- Quarter-turn handle that locks a drone's battery hatch, worked by gloved fingers.
- Datum: turning axis; z = 0 at the front face of the hatch's boss, z outward.
- Boss: 14 mm in diameter, 30 mm long, with an 8.4 mm bore. A 15 mm round recess clears the space in front of it.
- A pocket in the boss face, 4.3 mm deep and 7.3 mm in radius, sweeps 130° and must limit the turn to 90°. When locked, the grip hangs down and the stop is at the top end of the pocket.
- Behind the boss: an 8 × 2 mm O-ring in a 1.5 mm gap, then a 2 mm steel cam with an 8.2 mm hole, 6.2 mm across flats.
- The cam is held by a 2.9 × 9.5 mm tapping screw and a washer.
- The hatch seal pulls on each cam with up to 18 N.
- Outdoors; 80 pieces a year.

Grip, shaft and stop form one piece in black sintered PA12, so nothing can work loose between them.

The shaft is 8 mm in diameter and 33.5 mm long: boss, O-ring gap and cam added up. Its last 2 mm has flats 6 mm apart to drive the cam. A 2.3 mm pilot hole, 11 mm deep, takes the tapping screw.

A pocket of 130° and a turn of 90° leave 40° for the stop lug. It is 4 mm tall. A 20 N push at the grip's end, 28 mm out, puts about 107 N on the lug, or 11 MPa on its side face, which the nylon can take.

The grip is a 9.5 mm rod, 41 mm long with rounded ends. It leans 64° from the shaft, so its tip stands about 30 mm off the boss, within reach of a gloved hand.

The part in CadQuery (millimetres):

```python
"""Latch lever. Built with its shaft along -z and its grip toward -y."""

import math
import cadquery as cq

LATCH_BOSS = 14
LATCH_L = 30
LATCH_LUG = 40
LUG_TALL = 4
LEVER_D, LEVER_L, LEVER_LEAN = 9.5, 41, 64
SHAFT_D = 8
SHAFT_FLATS = 6
RING_GAP = 1.5
CAM_T = 2
TAPPING_PILOT = 2.3


def polar(r, angle):
    return r * math.cos(math.radians(angle)), r * math.sin(math.radians(angle))


cam_seat = LATCH_L + RING_GAP
shaft_end = -cam_seat - CAM_T

grip = (
    cq.Workplane("XY")
    .circle(LEVER_D / 2)
    .extrude(LEVER_L)
    .edges("%CIRCLE")
    .fillet(2.5)
    .rotate((0, 0, 0), (1, 0, 0), LEVER_LEAN)
    .translate((0, 9, 12))
)

boss_r = (LATCH_BOSS - 1) / 2
neck_r = (LEVER_D - 0.5) / 2
boss = (
    cq.Workplane("XZ")
    .polyline([(0, 0), (boss_r, 0), (boss_r, 2), (neck_r, 4), (neck_r, 14), (0, 14)])
    .close()
    .revolve(360, (0, 0, 0), (0, 1, 0))
)

shaft = cq.Workplane("XY").circle(SHAFT_D / 2).extrude(shaft_end)

# stop lug
lug = (
    cq.Workplane("XY")
    .lineTo(*polar(boss_r, 90 - LATCH_LUG / 2))
    .threePointArc((0, boss_r), polar(boss_r, 90 + LATCH_LUG / 2))
    .close()
    .extrude(-LUG_TALL)
)

flats = (
    cq.Workplane("XY", origin=(0, 0, shaft_end))
    .pushPoints([(0, s * (SHAFT_FLATS / 2 + 1)) for s in (1, -1)])
    .rect(10, 2)
    .extrude(CAM_T)
)
pilot = cq.Workplane("XY", origin=(0, 0, shaft_end)).circle(TAPPING_PILOT / 2).extrude(11)

result = boss.union(grip).union(shaft).union(lug).cut(flats).cut(pilot)
```
